A robot's roller brush throws water, and a cover has to catch it. One design serves both ends of the robot.

- The brush is 200 mm in diameter and 1,167 mm long. Keep at least 30 mm off the bristles.
- Two brackets, centred at x = ±558 mm and 46 mm wide, carry the cover from below. Their ribs offer a nearly level face 82 mm long, then 66 mm sloping 20 degrees further down. The brackets rise past the cover's inner edge. Four M5 studs hold the cover to them: they are welded under its level face after bending, at x = ±558 mm, 24 and 60 mm from the line where the slope begins.
- Datum for the slope: the line between the two faces. A water inlet, 18 mm in diameter, comes up square to the slope 45 mm below it, at x = 0, on the rear cover only.
- On the rear cover only, two sensor housings hang on the outer front at x = ±368 mm. Each needs a cable passage and four M3 holes, 88 x 24 mm apart.
- Sun and spray; 400 a year.

The brackets' ribs give the first two faces. I add a skirt in front, bent down a further 63 degrees and 44 mm deep, to stop the throw, and a lip 36 mm deep at the inner edge. Skirt and lip also stiffen a thin sheet that spans over 1.1 m, so 1.5 mm aluminium is enough.

All bends are straight and parallel, so the piece is one laser-cut blank and three strokes of the brake. It is 1,170 mm long, just over the brush. The lip stops at x = ±533 mm, where the brackets pass.

A 25 mm hole in the slope lets the water inlet through with 3.5 mm all round. The skirt has two 19 mm cable ports, each with its four 3.4 mm holes. Both ends get the same cut-outs, so there is only one part to stock. But on the front cover nothing passes through them, and left open they would let the brush throw water out through some 11 cm². So before that cover is fitted, a closed EPDM grommet goes into the inlet's hole and into each port, and an M3 x 8 screw with a lock nut into each of the eight screw holes. On the rear cover the inlet alone would leave 2.4 cm² of its hole open. There an EPDM ring, 35 mm across, 2 mm thick and with a 17 mm bore, grips the inlet and lies on the slope; it is pushed on before the hose fitting is screwed in.

The slope has no other holes, as they would only let water through. The model below is the bent sheet alone, without the studs, grommets, screws and ring.

CAD program (CadQuery, mm):

```python
"""Hood."""

from math import cos, radians, sin
import cadquery as cq

CLEAR = {3: 3.4, 4: 4.5, 5: 5.5, 6: 6.6, 8: 9}
HOOD_L, HOOD_T, HOOD_LIP, HOOD_FACETS, HOOD_BENDS, HOOD_NOTCH = 1170, 1.5, 36, (82, 76, 44), (20, 63), 533
INLET_HOLE, INLET_S = 25, 45  # a closed grommet fills it on the front cover, and a rubber ring seals the inlet on the rear one
SENSOR_X = 368
SENSOR_S = 22
SENSOR_PORT = 19
POD_HOLES = (88, 24)


def polar(r, angle, about=(0, 0)):
    return (about[0] + r * cos(radians(angle)), about[1] + r * sin(radians(angle)))


def facet(start, angle):
    """Workplane on the outside of a facet, with x along the hood and y up the slope."""
    normal = (0, -sin(radians(angle)), cos(radians(angle)))
    return cq.Workplane(cq.Plane(origin=(0, *start), xDir=(1, 0, 0), normal=normal))


def folded(line, t, length):
    """Bent sheet. The metal lies left of the line, which turns left; each inside radius is one thickness."""
    line = [cq.Vector(*p) for p in line]
    ways = [(b - a).normalized() for a, b in zip(line, line[1:])]
    lefts = [cq.Vector(-w.y, w.x) for w in ways]
    mitres = [lefts[0], *((a + b) * (1 / (1 + a.dot(b))) for a, b in zip(lefts, lefts[1:])), lefts[-1]]
    back = [p + m * t for p, m in zip(line, mitres)]
    sheet = cq.Workplane("YZ").polyline(line + back[::-1]).close().extrude(length / 2, both=True)
    for outside, inside in zip(line[1:-1], back[1:-1]):
        sheet = sheet.edges("|X").edges(cq.NearestToPointSelector((0, outside.x, outside.y))).fillet(2 * t)
        sheet = sheet.edges("|X").edges(cq.NearestToPointSelector((0, inside.x, inside.y))).fillet(t)
    return sheet


crown = (-HOOD_FACETS[0], 0)
brow = polar(HOOD_FACETS[1], 180 + HOOD_BENDS[0], crown)
on_slope = facet(crown, HOOD_BENDS[0])
on_skirt = facet(brow, sum(HOOD_BENDS))

hood = folded(
    [(0, -HOOD_LIP), (0, 0), crown, brow, polar(HOOD_FACETS[2], 180 + sum(HOOD_BENDS), brow)],
    HOOD_T,
    HOOD_L,
)
# the brackets pass the lip here
hood = hood.cut(
    cq.Workplane("XY")
    .pushPoints([(HOOD_L / 2, 0), (-HOOD_L / 2, 0)])
    .box(HOOD_L - 2 * HOOD_NOTCH, 6 * HOOD_T, 3 * HOOD_LIP)
)
hood = hood.copyWorkplane(on_slope).pushPoints([(0, -INLET_S)]).hole(INLET_HOLE, 2)
for s in (1, -1):
    hood = (
        hood.copyWorkplane(on_skirt)
        .center(s * SENSOR_X, -SENSOR_S)
        .hole(SENSOR_PORT, 2)
        .rarray(*POD_HOLES, 2, 2)
        .hole(CLEAR[3], 2)
    )

result = hood
```
